A foamed refrigerator cabinet, carried by a robot, needs its top panel. Measure x from the middle, y back from the cabinet's front face, and z down from the panel's upper face.

- Side walls: inner faces at x = ±249.5, with 18 mm top flanges that lie on this panel. Their front flanges end at x = ±208 and their rear ones at ±232.
- The front carries the door's magnetic gasket at z = 22.5 to 38.5, and the liner's edge from z = 37 down.
- The back panel lies against y = 434.5, with tapping screws of 2.9 mm at x = ±80, z = 10.
- The upper hinge hangs below at (220,18), (220,98) and (150,18), with M5 nuts tightened from inside. It pulls with 250 N sideways.
- A tray with 3 kg is taped on top, over a gap of only 0.5 mm.
- Kitchen air and spilt drinks.
- Ten a year.

With half a millimetre under the tray, nothing may stand up from this panel. The hinge therefore hangs on clinch studs with flush heads, pressed from above into three 5 mm holes.

The panel is 1 mm DC01 steel, laser-cut and folded. Steel holds the gasket's magnets and can be welded to the side walls, and the paint that follows keeps off spills.

The front flange hangs down 41.5 mm, which covers the gasket and leaves 4.5 mm for the liner's edge. At 416 mm long it fits between the side walls' front flanges. The rear flange is 18 mm deep and ends 0.3 mm short of theirs. Two 2.2 mm pilot holes in it take the back panel's tapping screws directly, as 1 mm of steel holds their thread.

At 496 mm wide, the flat part slips under both top flanges with 1.5 mm to spare at each side.

The part in FreeCAD (millimetres):

```python
"""Roof. Here z points up from the room's floor, and y = 0 is the middle of the robot's depth: the cabinet's front face is at y = -200, and the panel's upper face at z = 653.5."""

import FreeCAD as App
import Part
from FreeCAD import Vector

WIDTH, DEPTH, HEIGHT = 500, 470, 658
SIDE, FRONT, REAR = WIDTH / 2, -DEPTH / 2, DEPTH / 2
TOP_T = 4
CASE_TOP = HEIGHT - TOP_T
TAPPING_PILOT = 2.2
SEAM = 0.3
SKIN_T = 0.5
PANEL_T = 1
DOOR_T, DOOR_GAP = 32, 3
CASE_FRONT, CASE_REAR = FRONT + DOOR_T + DOOR_GAP, REAR - SKIN_T
FRONT_FLANGE, FLANGE = 42, 18
PANEL_SIDE = SIDE - 2
ROOF_Z = CASE_TOP - SKIN_T
PIVOT = (SIDE - 10, FRONT + DOOR_T / 2)
HINGE_STUDS = [(-20, 37), (-20, 117), (-90, 37)]


def pair(x, y):
    return [(-x, y), (x, y)]


HINGE_BOLTS = [(PIVOT[0] + x, PIVOT[1] + y) for x, y in HINGE_STUDS]
ROOF_BOLTS = pair(80, ROOF_Z - 10)


def block(x0, x1, y0, y1, z0, z1):
    return Part.makeBox(x1 - x0, y1 - y0, z1 - z0, Vector(x0, y0, z0))


def fold(face, t, low, high):
    """Sheet with a square bend of inner radius t, from low to high along x: one face runs through the three points (y, z), and the metal lies inside the bend."""
    start, corner, end = [Vector(low, y, z) for y, z in face]
    u = (start - corner).normalize()
    v = (end - corner).normalize()
    centre = corner + (u + v) * (2 * t)
    middle = (corner - centre).normalize()
    outer = [centre - v * (2 * t), centre + middle * (2 * t), centre - u * (2 * t)]
    inner = [centre - u * t, centre + middle * t, centre - v * t]
    section = Part.Wire([
        Part.LineSegment(start, outer[0]).toShape(),
        Part.Arc(*outer).toShape(),
        Part.LineSegment(outer[2], end).toShape(),
        Part.LineSegment(end, end + u * t).toShape(),
        Part.LineSegment(end + u * t, inner[0]).toShape(),
        Part.Arc(*inner).toShape(),
        Part.LineSegment(inner[2], start + v * t).toShape(),
        Part.LineSegment(start + v * t, start).toShape(),
    ])
    return Part.Face(section).extrude(Vector(high - low, 0, 0))


RAIL_HALF = SIDE - FRONT_FLANGE  # front flanges of floor and roof, butt-welded to those of the sides

t, y0, y1, rear = PANEL_T, CASE_FRONT + 2 * PANEL_T, CASE_REAR - 2 * PANEL_T, SIDE - FLANGE - SEAM
roof = block(-PANEL_SIDE, PANEL_SIDE, y0, y1, ROOF_Z - t, ROOF_Z)
roof = roof.multiFuse([
    fold([(y0 + 10, ROOF_Z), (CASE_FRONT, ROOF_Z), (CASE_FRONT, CASE_TOP - FRONT_FLANGE)], t, -RAIL_HALF, RAIL_HALF),
    fold([(CASE_REAR, ROOF_Z - FLANGE), (CASE_REAR, ROOF_Z), (y1 - 10, ROOF_Z)], t, -rear, rear),
]).removeSplitter()
holes = [Part.makeCylinder(5 / 2, t, Vector(x, y, ROOF_Z - t)) for x, y in HINGE_BOLTS]
holes += [Part.makeCylinder(TAPPING_PILOT / 2, t, Vector(x, CASE_REAR, z), Vector(0, -1, 0)) for x, z in ROOF_BOLTS]
roof = roof.cut(holes)

result = roof
Part.show(result)
```
